- Outer side plate of an unpowered machinery skate that carries 88 kN on two axles. One plate stands on each side.
- Datum: midway between the axles, at floor level.
- Axles of 34.96 mm at 97 to each side, 70 up. They end 12.5 beyond the plate's inner face, and 56 mm caps are screwed on there; the caps must clamp the axle, not the plate.
- The top plate's underside is at 171.
- End walls, 10 thick, meet the inner face from 171 to 181, between heights 78 and 171.
- Carrying handles: 30 mm tubes across the skate, 283 to each side, 124 up, ending on the inner face.
- Load at each axle: 15 kN upward. The 75 kg skate is lifted by its handles.
- The seats must line up with three other plates after welding.
- 1,200 a year.

Axle load pushes upward into the plate, where there is 83 mm of steel between seat and top. With 12 mm of S355 the seat sees 15 kN / (35 x 12) = 36 MPa. That thickness also leaves the axle 0.5 mm proud, so the caps clamp on the axle.

The same blank reaches out to both handles, which saves separate brackets. It tapers from the frame to a round nose of 21 mm radius behind each tube, 608 mm over all. A 16 mm hole opens each tube's end. Below, the edge runs at 35 mm above the floor and slopes up to the end walls' lower corner.

The outline is cut by laser. The two seats are then bored to 35.3 mm in the loose plate, since the laser's edge is too rough and tapered for them. The 0.34 mm of play takes up the pull of the welds, and dummy axles hold all plates in line meanwhile. The shape is symmetrical, so one part serves both sides.

CAD program (FreeCAD, mm):

```python
"""Follower cheek: the skate's outer side plate.

Drawn flat: x runs along the skate, y is the height above the floor, z the thickness.
"""

import math
import FreeCAD as App
import Part
from FreeCAD import Vector

LOAD_FACE = 195  # top of the skate's studded pad, above the floor
LEAD_IN = 0.5  # chamfer on the seats, on one face
PLATE = 12
AXLE_D = 35
FOLLOWER_SEAT = AXLE_D + 0.3  # the play takes up the pull of the welds
PAD_BASE = 7
STUD_H = 5
DISC_TOP = LOAD_FACE - PAD_BASE - STUD_H
CHEEK_LOW = 35
CHEEK_FOOT = 135
CHEEK_KNEE = Vector(171, 78, 0)
CHEEK_SHOULDER = 178
NOSE_AT = Vector(283, 124, 0)
NOSE_R = 21
NOSE_HOLE = 16
ROLLER_Y = 97
ROLLER_D = 140
ROLLER_Z = ROLLER_D / 2
FRAME_TOP = DISC_TOP - PLATE
BOTH = (-1, 1)


def on_nose(point, side):
    """Where a line from the point touches the nose's round end, above (1) or below (-1)."""
    away = point - NOSE_AT
    angle = -side * math.degrees(math.acos(NOSE_R / away.Length))
    away.normalize()
    return NOSE_AT + App.Rotation(Vector(0, 0, 1), angle).multVec(away * NOSE_R)


def flip(point):
    """The same point on the other half of the cheek."""
    return Vector(-point.x, point.y, point.z)


foot = Vector(CHEEK_FOOT, CHEEK_LOW, 0)
shoulder = Vector(CHEEK_SHOULDER, FRAME_TOP, 0)
below, above = on_nose(CHEEK_KNEE, -1), on_nose(shoulder, 1)
tip = NOSE_AT + Vector(NOSE_R, 0, 0)
outline = Part.Wire([
    Part.makePolygon([flip(below), flip(CHEEK_KNEE), flip(foot), foot, CHEEK_KNEE, below]),
    Part.Arc(below, tip, above).toShape(),
    Part.makePolygon([above, shoulder, flip(shoulder), flip(above)]),
    Part.Arc(flip(above), flip(tip), flip(below)).toShape(),
])
cheek = Part.Face(outline).extrude(Vector(0, 0, PLATE))

for s in BOTH:
    nose_hole = Part.makeCylinder(NOSE_HOLE / 2, PLATE, Vector(s * NOSE_AT.x, NOSE_AT.y, 0))
    seat = Part.makeCylinder(FOLLOWER_SEAT / 2, PLATE, Vector(s * ROLLER_Y, ROLLER_Z, 0))
    lead_in = Part.makeCone(
        FOLLOWER_SEAT / 2,
        FOLLOWER_SEAT / 2 + LEAD_IN,
        LEAD_IN,
        Vector(s * ROLLER_Y, ROLLER_Z, PLATE - LEAD_IN),
    )
    cheek = cheek.cut(nose_hole).cut(seat).cut(lead_in)

result = cheek
Part.show(result)
```
